In each shoulder of a toy robot a sliding ring passes the motor's swing to the arm, and clicks over when a child turns the arm by hand. Take the tooth floor of the driving nylon lever as zero, and measure outward along the shaft. The lever has 15 V-shaped teeth, 0.9 mm high, between radii of 5.4 and 7.9 mm. The shaft is 8 mm thick and carries a flange at 15.1 mm, from which two opposite keys, 3 mm wide and between radii of 7.3 and 9.3 mm, reach back to 4.3 mm. A coil spring of 11 mm outside and 9.4 mm inside diameter stands on the flange and gives 7 N at a length of 12.4 mm. The arm needs 15 N mm to hold it; the clutch should slip at about 65 N mm, greased, either way. 400,000 a year.

The ring has to slide freely while it carries torque, so it is moulded in acetal, which runs well on the nylon lever. It is a shallow cup. Its disc, 1.8 mm thick, has 15 matching teeth on one face and takes the spring on the other, which gives the spring its 12.4 mm. Both tooth flanks rise at about 37 degrees at mid-radius, so it slips alike in both directions.

The cup's wall, 7 mm from the toothed face to the rim, has two slots 3.25 mm wide for the keys. At rest they overlap by 3.6 mm. At a radius of 8.3 mm the keys carry 65 / 8.3 = 8 N; with a friction of 0.15 that resists sliding by 1.2 N, well under the spring's 7 N, so the ring snaps back. It can lift 1.6 mm before the keys meet the disc, and the teeth need 0.9. The slots widen at their mouths to lead the keys in. The bore is 8.25 mm.

The part in CadQuery (millimetres):

```python
"""Clutch ring. A toothed cup that seats the spring, and slides on the shaft's two keys.
z = 0 is the floor of the ring's own teeth, at rest 0.9 mm outward of the lever's tooth floor; z runs outward along the shaft."""

import math
import cadquery as cq

PLAY = 0.25  # on the diameter of moulded running fits
SPINDLE_D = 8
CLUTCH_TEETH = 15
CLUTCH_LIFT = 0.9
RING_DISC = 1.8
RING_WIDTH = 7
KEY_IN, KEY_OUT, KEY_WIDTH = 7.3, 9.3, 3  # the ring slides on two keys outside its teeth


def both(points):
    """A whole outline from its half at positive u."""
    return points + [(-u, v) for u, v in points[::-1]]


def tooth_outline(r):
    """The section of a downward V tooth at radius r."""
    half = r * math.tan(math.pi / CLUTCH_TEETH)
    return both([(0.9 * half, 0.2), (0.9 * half, 0), (0.1 * half - 0.02, 0.02 - CLUTCH_LIFT)])


# the cup, with a lead-in at each end of its bore
bore = (SPINDLE_D + PLAY) / 2
ring = (
    cq.Workplane("XZ")
    .polyline([
        (bore + 0.25, 0),
        (KEY_OUT + 0.1, 0),
        (KEY_OUT, RING_WIDTH),
        (KEY_IN + 0.5, RING_WIDTH),
        (KEY_IN + 0.4, RING_DISC),
        (bore + 0.25, RING_DISC),
        (bore, RING_DISC - 0.3),
        (bore, 0.3),
    ])
    .close()
    .revolve(360, (0, 0, 0), (0, 1, 0))
)

# V teeth on the face, one of them on +x
tooth = (
    cq.Workplane("YZ", origin=(5.4, 0, 0))
    .polyline(tooth_outline(5.4)).close()
    .workplane(offset=2.5)
    .polyline(tooth_outline(7.9)).close()
    .loft(ruled=True)
)
for k in range(CLUTCH_TEETH):
    ring = ring.union(tooth.rotate((0, 0, 0), (0, 0, 1), k * 360 / CLUTCH_TEETH))

# the slot for the two keys, flared at its mouth
slot = (KEY_WIDTH + PLAY) / 2
ring = ring.cut(
    cq.Workplane("YZ")
    .polyline(both([(slot, RING_DISC), (slot + 0.05, RING_WIDTH - 0.6), (slot + 0.55, RING_WIDTH + 0.2)]))
    .close()
    .extrude(2 * KEY_OUT, both=True)
)

result = ring
```
